This part closes the top or the bottom of a condenser core and sets how far its two headers are pushed onto the tubes. Measured from the middle of the core, it lies on an outer fin that is 16 mm deep and reaches 248.6 mm each way. The headers are round, 20.64 mm in diameter, with their axes 262 mm each way and square to the fin's face. The nearest tube lies 8.2 mm below that face. Above it, a mounting block sits on each header's end, starting 3.9 mm over the face and 249.5 mm from the middle. The core is heated once to about 600 °C, when the joints are made. 40,000 are needed a year.

The part has to hold the fin flat and give each header a definite stop. It is stamped from 1.21 mm 3003 brazing sheet, whose cladding joins it to fin and headers in the furnace.

Two legs 8 mm high make it a U, which is stiff over the core's length. The legs would run into the mounting blocks, which begin only 3.9 mm up, so they end 242 mm from the middle, 7.5 mm short of them. A flat tongue 10 mm wide carries on underneath.

Each tongue is folded toward the core into a foot. The feet's outer faces are 503.4 mm apart, exactly the distance between the two headers' walls, so a header pushed home stops there. A foot reaches 6.8 mm below the fin's face and stays 1.4 mm clear of the nearest tube.

The model, in FreeCAD:

```python
"""Side plate."""

import FreeCAD as App
import Part
from FreeCAD import Vector

header_y = 262
header_d = 20.637
header_r = header_d / 2
tube_w = 16
side_t, side_leg, side_length = 1.21, 8, 484
tongue_w, foot_y = 10, header_y - header_r


def centered_box(length, width, height, z):
    return Part.makeBox(length, width, height, Vector(-length / 2, -width / 2, z))


def fillet_edges(shape, radius, axis, z):
    """Fillet the straight edges parallel to axis at height z."""
    edges = [
        e
        for e in shape.Edges
        if abs(e.tangentAt(e.FirstParameter).dot(axis)) > 0.999
        and abs(e.CenterOfMass.z - z) < 1e-6
    ]
    return shape.makeFillet(radius, edges)


x_axis, y_axis = Vector(1, 0, 0), Vector(0, 1, 0)

channel_outer = centered_box(side_length, tube_w, side_leg, 0)
channel_outer = fillet_edges(channel_outer, 2 * side_t, x_axis, 0)
channel_inner = centered_box(side_length, tube_w - 2 * side_t, side_leg - side_t, side_t)
channel_inner = fillet_edges(channel_inner, side_t, x_axis, side_t)
channel = channel_outer.cut(channel_inner)

tongue_outer = centered_box(2 * foot_y, tongue_w, side_leg, side_t - side_leg)
tongue_outer = fillet_edges(tongue_outer, 2 * side_t, y_axis, side_t)
tongue_inner = centered_box(2 * (foot_y - side_t), tongue_w, side_leg - side_t, side_t - side_leg)
tongue_inner = fillet_edges(tongue_inner, side_t, y_axis, 0)
tongue = tongue_outer.cut(tongue_inner)

result = channel.fuse(tongue).removeSplitter()
Part.show(result)
```
